This part closes the underside of a robot vacuum's moving bumper, guides it on the chassis and signals a touch. Take the body's vertical axis and the bumper's lower edge as datum. The bumper's wall there spans radii 161.3 to 163.5 mm, and six screw bosses end 2.3 mm above the edge, at (±42.8, 151.6), (±135, 81.2) and (±157.6, −1) mm sideways and forward. The chassis's shelf lies 2.5 to 4.7 mm above the edge. It has slots 4.6 mm wide at ±26 mm, open forward, and closed slots 6 × 8.1 mm at ±75 mm whose front ends are 136 mm forward. Optical switches with 5 mm gaps and beams at (±75, 130.8) need a flag 16 mm up. The bumper moves back 3.5 mm; the chassis's nose has a radius of 144 mm, and 16 mm round each side brush at (±105, 90); its flanks run through (±131, 70) to (±144, 45) and from there straight back. Three cliff sensors on the chassis must see past: their windows, 26 × 8.6 mm with the long side along the rim, are centred at (0, 149.2) and (±149.6, 24) and reach 1.7 mm below the edge. Yearly need: 60,000.

One ABS moulding does the closing, guiding and signalling, so pegs and flags move with the bumper without extra pieces.

The flat ring is 2.3 mm thick and lies against the six bosses. A raised rim reaches 163.3 mm in radius and covers the bumper's edge, with six short ribs behind it. Two 4 mm round pegs run in the open slots with 0.3 mm of play each side and let the bumper rock.

Two 4 mm square posts stand in the closed slots, whose front ends stop the bumper from coming off. Each post carries a flag 1.8 mm thick, which leaves 1.6 mm each side in the switch's gap.

The inner edge is at 149.5 mm in front and 21 mm round each brush. That clears the nose by about 5 mm, so more than 1 mm is left after the full 3.5 mm of travel. At each flank it has a radius of 144.3 mm about (±12, −4), which clears the nose's corner by 3.3 mm, and by 2 mm after that travel. A notch opens the view of each cliff sensor.

CAD program (FreeCAD, mm):

```python
"""Lower strip, in the body's frame: z runs downward, with the bumper's lower edge at z = 78; -y is forward, and the body's axis is at x = y = 0."""

import math

import FreeCAD as App
import Part
from FreeCAD import Vector

DRAFT = 0.6
LEAN = math.tan(math.radians(DRAFT))
SIDES = (1, -1)
THIN = 2.2
BODY_R = 163.5
SHELF_Z = (73.3, 75.5)
SMALL_CLEAR = 2.5
BUMPER_Z = 78
BUMPER_END = 5.5
BUMPER_FLARE = [(153.7, -170), (161.45, 12), (-161.45, 12), (-153.7, -170)]  # inside, its ends open toward the rear
STRIP_Z, STRIP_R, STRIP_WEB = (75.7, BUMPER_Z), BODY_R - THIN - 0.25, 1
STRIP_RIM, STRIP_RIM_Z = (157, 159.5, BODY_R - 0.2), 79.6  # foot, crest and edge of the rim, which covers the bumper's edge
STRIP_IN, STRIP_BRUSH_R, STRIP_FLANK = 149.5, 21, (12, 4, 144.3)  # its inner edge: in front, round each brush, and centre and radius at each flank
FRONT_NOTCH, SIDE_NOTCH, NOTCH_R, STRIP_LUG_X = (19, -158.5), (-43, -3.5), 4.5, 153
STRIP_SCREWS = [(s * x, y) for x, y in ((42.8, -151.6), (135, -81.2), (157.6, 1)) for s in SIDES]
STRIP_RIBS, STRIP_RIB_R = (10.5, 40, 70.5), 152.5
GUIDE = (26, -153)
GUIDE_D = 4
FLAG = (75, -134)
FLAG_POST = 4
FLAG_T = 1.8
FORK_Z = 60
BRUSH_X = 105
BRUSH_Y = -90


def polar(r, angle):
    return r * math.cos(math.radians(angle)), r * math.sin(math.radians(angle))


def mirrored(shape):
    return shape.mirror(Vector(0, 0, 0), Vector(1, 0, 0))


def pair(*shapes):
    return [*shapes, *map(mirrored, shapes)]


def peg(x, y, d, z0, z1, lean=LEAN):
    """A round feature, d across at z0, that narrows toward z1."""
    high = abs(z1 - z0)
    return Part.makeCone(d / 2, d / 2 - lean * high, high, Vector(x, y, z0), Vector(0, 0, z1 - z0))


def bore(x, y, d, z0, z1):
    return Part.makeCylinder(d / 2, z1 - z0, Vector(x, y, z0))


def polygon(points):
    return Part.makePolygon([*points, points[0]])


def block(x0, x1, y0, y1, z0, z1):
    return Part.makeBox(x1 - x0, y1 - y0, z1 - z0, Vector(x0, y0, z0))


def upright(shape):
    """The edges that run along z."""
    return [e for e in shape.Edges if e.BoundBox.ZLength > 1]


def pad(size, z0, z1, at):
    """A rectangular post, of the given size at z0, that narrows toward z1."""
    sections = []
    for z, grow in ((z0, 0), (z1, -LEAN * abs(z1 - z0))):
        dx, dy = size[0] / 2 + grow, size[1] / 2 + grow
        sections.append(polygon([Vector(at[0] + i * dx, at[1] + j * dy, z) for i, j in ((-1, -1), (1, -1), (1, 1), (-1, 1))]))
    return Part.makeLoft(sections, True, True)


def side_on(points, x0, x1):
    """A profile of (y, z) drawn along x."""
    return Part.Face(polygon([Vector(x0, y, z) for y, z in points])).extrude(Vector(x1 - x0, 0, 0))


def holes(places, z0, z1, d):
    return [bore(x, y, d, z0, z1) for x, y in places]


BRUSH_ANGLE = math.degrees(math.atan2(BRUSH_X, -BRUSH_Y))


def brow(r, bulge, z):
    """A section: an arc of radius r across the front, which runs on straight into a round about each side brush."""
    lean = BRUSH_ANGLE - math.degrees(math.acos((r - bulge) / math.hypot(BRUSH_X, BRUSH_Y)))
    front = [Vector(*polar(r, a - 90), z) for a in (-lean, 0, lean)]
    right = [Vector(BRUSH_X, BRUSH_Y, z) + Vector(*polar(bulge, a), 0) for a in (lean - 90, 0, 90)]
    left = [Vector(-p.x, p.y, z) for p in right[::-1]]
    edges = []
    for arc, following in ((front, right), (right, left), (left, front)):
        edges.append(Part.Arc(*arc).toShape())
        edges.append(Part.LineSegment(arc[2], following[0]).toShape())
    return Part.Wire(edges)


def side_notch(z0, z1):
    """The strip's opening round a flank's cliff sensor; it follows the rim."""
    notch = bore(0, 0, 2 * (STRIP_R - STRIP_WEB), z0, z1).common(block(BODY_R - 40, BODY_R + 40, *SIDE_NOTCH, z0, z1))
    return notch.makeFillet(NOTCH_R, [e for e in upright(notch) if e.CenterOfMass.x > BODY_R - 30])


BUMPER_GATE = polar(BODY_R - 1, -86)  # on its lower edge, under the strip's rim


def gate_relief():
    """Room in the strip's rim for the scar of the bumper's gate."""
    return peg(*BUMPER_GATE, 2.8, STRIP_Z[1], STRIP_Z[1] + 0.55, 0.2)


(z0, z1), (foot, crest, edge), high = STRIP_Z, STRIP_RIM, STRIP_RIM_Z
x, y, r = STRIP_FLANK
profile = [(140, z0), (STRIP_R, z0), (STRIP_R, z1), (edge, z1), (edge, high - 0.5), (edge - 0.5, high), (crest, high), (foot, z1), (140, z1)]
strip = Part.Face(polygon([Vector(0, a, b) for a, b in profile])).revolve(Vector(0, 0, 0), Vector(0, 0, 1), 360)

flare = Part.Face(polygon([Vector(a, b, 69) for a, b in BUMPER_FLARE])).makeOffset2D(-0.3).extrude(Vector(0, 0, 11))
strip = strip.cut(block(-170, 170, -60, 170, 70, z1).cut(flare))

gusset = side_on([(-STRIP_RIB_R, z1 - 0.5), (-STRIP_RIB_R, z1 + 0.3), (-crest - 0.5, high - 0.05), (-crest - 0.5, z1 - 0.5)], -0.5, 0.5)
strip = strip.fuse([gusset.rotated(Vector(0, 0, 0), Vector(0, 0, 1), s * a) for a in STRIP_RIBS for s in SIDES])

# its inner edge runs clear of the nose over the bumper's whole travel
nose = Part.Face(brow(STRIP_IN, STRIP_BRUSH_R, 70)).extrude(Vector(0, 0, 10))
flank = bore(x, y, 2 * r, 70, 80).common(block(0, 170, BRUSH_Y, SIDE_NOTCH[0] + 1, 70, 80))
strip = strip.cut([nose, *pair(flank), block(-STRIP_LUG_X, STRIP_LUG_X, SIDE_NOTCH[0] + NOTCH_R + 5, 10, 70, 80)])

front_notch = block(-FRONT_NOTCH[0], FRONT_NOTCH[0], FRONT_NOTCH[1], -130, 70, 80)
front_notch = front_notch.makeFillet(NOTCH_R, upright(front_notch))
strip = strip.cut([block(-170, 170, BUMPER_END - 0.2, 170, 70, 80), front_notch, *pair(side_notch(70, 80))])

top = SHELF_Z[0] - 1
strip = strip.fuse(pair(
    peg(*GUIDE, GUIDE_D, z0, top),
    pad((FLAG_POST, FLAG_POST), z0, top, FLAG),
    pad((FLAG_T, FLAG_POST - 0.1), top, FORK_Z + 2, FLAG),
))
strip = strip.cut([*holes(STRIP_SCREWS, z1 - 1.1, 80, 4.4), *holes(STRIP_SCREWS, 70, 80, SMALL_CLEAR), gate_relief()])

result = strip.removeSplitter()
Part.show(result)
```
